Four posts hold the two centre plates of a spraying drone apart, and the plastic canopy over them is screwed to the posts.

Datum: the centre of the post's lower end, z up, x outward.

- Lower plate's top face at z = 0, upper plate's underside at z = 46. Both are 2 mm thick, with a 3.4 mm hole on the axis for an M3 screw.
- The canopy's outer face passes x = 8.3 at z = 23 and leans inward 3° as it rises. Its wall is 1.5 mm.
- An M4 x 12 screw enters there, square to the wall, through a grommet whose back flange is 1.5 mm thick and 9 mm across.
- The canopy weighs about 0.35 kg and must stay on in a 3 g landing.
- Outdoors, in spray mist.
- 400 a year.

The plates fix the length at 46 mm; the rest is a short bar with three threads. I saw it from 10 mm square 6061 bar and anodise it. A flat side gives the canopy's screw a face to enter, which a round post would not.

Each end is tapped M3, 10 mm deep. An M3 x 8 through a 2 mm plate engages 6 mm. The M4 cross hole goes right through, so no chips stay in it, and it is tilted 3° so that the screw's head sits flat on the leaning wall. It crosses near mid-height, about 11 mm from the end threads.

With 5 mm from axis to face, the post just clears the grommet's back flange. The canopy's load, about 10 N over four posts at 3 g, decides nothing here.

The part in build123d (millimetres):

```python
"""Canopy post. The origin is at its centre, 23 mm above the datum at its lower end."""

import math
from build123d import *

UP = (Align.CENTER, Align.CENTER, Align.MIN)


def tan(degrees):
    return math.tan(math.radians(degrees))


ARM_Z = 472  # height of the post's middle on the drone
CLAMP_H = 23
POST, POST_AT, POST_TAP = 10, 101.5, 10
CANOPY_RIM = 401
CANOPY_DRAFT = 3
CANOPY_WAIST = 113.5
POST_BORE = Pos(CANOPY_WAIST - (ARM_Z - CANOPY_RIM) * tan(CANOPY_DRAFT) - POST_AT, 0) * Rot(0, 90 - CANOPY_DRAFT, 0)


def rod(d, start, end, mode=Mode.ADD, at=Location()):
    """A cylinder along the z of at, from start to end."""
    with Locations(at * Pos(0, 0, start)):
        Cylinder(d / 2, end - start, align=UP, mode=mode)


def bore(d, start, end, at=Location()):
    rod(d, start, end, Mode.SUBTRACT, at)


with BuildPart() as post:
    Box(POST, POST, 2 * CLAMP_H)
    for turn in (0, 180):
        bore(3, CLAMP_H - POST_TAP, CLAMP_H, Rot(turn, 0, 0))
    bore(4, -2 * POST, 0, POST_BORE)  # square to the canopy's skirt

result = post.part
```
